Protect the drivers of a loudspeaker from hands and boots, and let the sound out. Heights are from the cabinet's underside, depths from the line joining its front corners. Top and bottom panels leave 494 mm between them, from height 15. The side walls' inner faces are 144.4 mm either side of the middle at the front and lean inwards 7.5°. M5 × 25 countersunk screws come through these 15 mm walls, 26 mm behind the corners, at heights 33, 262 and 491.

The cabinet's edge bows forward 17 mm on a 757 mm radius. A 4 mm foam sheet will cover the part's front, its face 1.5 mm behind that edge. Behind, at mid-width near top and bottom, foam pads 6 mm thick sit on blocks whose fronts are 6 mm ahead of the corner line.

A hand leans on it with 250 N. It must not rattle, and must resist damp. 2,000 a year.

I punch the grille from 1.5 mm S355 steel, curve it, bend a flange along each long edge and powder coat it. The hexagonal holes are 9.5 mm across flats on a 13 mm pitch, and 9.5²/13² makes the field 53% open. As drawn they stand corner to corner, which leaves only 13 − 9.5/cos 30° = 2.0 mm between them. Each hole must be turned 30° in its place before the sheet is punched, so that flats face each other and leave even webs of 3.5 mm. Plain margins stay at the bends and ends.

The front is curved on a radius of about 751 mm, which leaves room for the foam and makes the sheet stiffer than a flat one. At mid-width its back presses the pads from 6 to 4 mm, so it has support at top and bottom and can't buzz. The 250 N load still needs a test.

Each flange reaches 39 mm behind the corner and carries three M5 rivet nuts. It stands 1 mm off the wall, the thickness of their heads. Their holes are punched 7.2 mm, because 0.07 mm of powder all round closes them to 7.06 mm. The grille is 492 mm high, 1 mm short at each end.

CAD program (CadQuery, mm):

```python
"""Grille, upright as in the cabinet.

z = 0 is at its mid-height, 262 mm above the cabinet's underside; y runs back from the line joining the front corners.
"""

from math import cos, degrees, radians, sin, tan
import cadquery as cq

HEIGHT, HALF, BOW = 524, 159.5, 17
TAPER = 7.5
PLY = 15
FOAM_T, FOAM_SET = 4, 1.5
GRILLE_T, GRILLE_ARC, GRILLE_BEND_R, GRILLE_REACH = 1.5, 10, 1.5, 39
MESH_AF, MESH_PITCH, MESH_ROWS, MESH_COLUMNS = 9.5, 13, 41, 19  # 53% open
GRILLE_SCREW_S, GRILLE_SCREW_PITCH = 26, 229
RIVET_HEAD = 1
RIVET_HOLE = 7.2  # the powder coat closes it to the standard 7 mm hole of an M5 rivet nut
BOW_R = (HALF**2 + BOW**2) / (2 * BOW)
FOAM_R = BOW_R - FOAM_SET
GRILLE_R, GRILLE_L = FOAM_R - FOAM_T, HEIGHT - 2 * PLY - 2
MESH_RISE = MESH_PITCH * sin(radians(60))


def heading(angle):
    return cq.Vector(cos(radians(angle)), sin(radians(angle)), 0)


WALL_OUT, WALL_RUN = heading(TAPER), heading(TAPER + 90)


def on_flange(s):
    """The point of the flange's outer face at that distance along the side wall."""
    return cq.Vector(HALF, 0, 0) + WALL_RUN * s - WALL_OUT * (PLY + RIVET_HEAD)


GRILLE_HOLES = [(k * GRILLE_SCREW_PITCH, 0) for k in (-1, 0, 1)]
MESH = [((i - (MESH_COLUMNS - 1 - j % 2) / 2) * MESH_PITCH, (j - MESH_ROWS // 2) * MESH_RISE)
        for j in range(MESH_ROWS) for i in range(MESH_COLUMNS - j % 2)]


def grille_skin(inset):
    """At that depth under the outer face, from the middle: the end of the bow, both ends of the bend,
    and the flange's end."""
    along, inward = heading(GRILLE_ARC), heading(GRILLE_ARC + 90)
    bow_end = cq.Vector(0, BOW_R - BOW, 0) - inward * GRILLE_R
    tip = on_flange(GRILLE_REACH)
    corner = bow_end + along * ((tip - bow_end).dot(WALL_OUT) / along.dot(WALL_OUT))
    bend = (GRILLE_BEND_R + GRILLE_T) * tan(radians(90 + TAPER - GRILLE_ARC) / 2)
    points = [bow_end + inward * inset, corner - along * bend + inward * inset,
              corner + WALL_RUN * bend - WALL_OUT * inset, tip - WALL_OUT * inset]
    return [(p.x, p.y) for p in points]


def mirrored(points):
    return [(-x, y) for x, y in points]


bow_end, bend_start, bend_end, tip = outer = grille_skin(0)
bow_end_in, bend_start_in, bend_end_in, tip_in = inner = grille_skin(GRILLE_T)
left_bow_end, left_bend_start, left_bend_end, left_tip = mirrored(outer)
left_bow_end_in, left_bend_start_in, left_bend_end_in, left_tip_in = mirrored(inner)

grille = (
    cq.Workplane("XY")
    .moveTo(*left_tip)
    .lineTo(*left_bend_end)
    .tangentArcPoint(left_bend_start, relative=False)
    .lineTo(*left_bow_end)
    .threePointArc((0, BOW_R - BOW - GRILLE_R), bow_end)
    .lineTo(*bend_start)
    .tangentArcPoint(bend_end, relative=False)
    .lineTo(*tip)
    .lineTo(*tip_in)
    .lineTo(*bend_end_in)
    .tangentArcPoint(bend_start_in, relative=False)
    .lineTo(*bow_end_in)
    .threePointArc((0, BOW_R - BOW - GRILLE_R + GRILLE_T), left_bow_end_in)
    .lineTo(*left_bend_start_in)
    .tangentArcPoint(left_bend_end_in, relative=False)
    .lineTo(*left_tip_in)
    .close()
    .extrude(GRILLE_L / 2, both=True)
)

screw = on_flange(GRILLE_SCREW_S)
for hand in (1, -1):
    flange = cq.Plane(origin=(hand * screw.x, screw.y, 0), xDir=(0, 0, 1),
                      normal=(hand * WALL_OUT.x, WALL_OUT.y, 0))
    grille = grille.cut(
        cq.Workplane(flange).pushPoints(GRILLE_HOLES).circle(RIVET_HOLE / 2).extrude(-2 * GRILLE_T)
    )

hexagon = (
    cq.Workplane("XZ", origin=(0, -GRILLE_R, 0))
    .polygon(6, MESH_AF, circumscribed=True)
    .extrude(2 * GRILLE_T, both=True)
    .val()
)
mesh = cq.Compound.makeCompound([
    hexagon.moved(cq.Location((0, BOW_R - BOW, z), (0, 0, 1), degrees(s / (GRILLE_R - GRILLE_T / 2))))
    for s, z in MESH
])

result = grille.cut(cq.Workplane(obj=mesh))
```
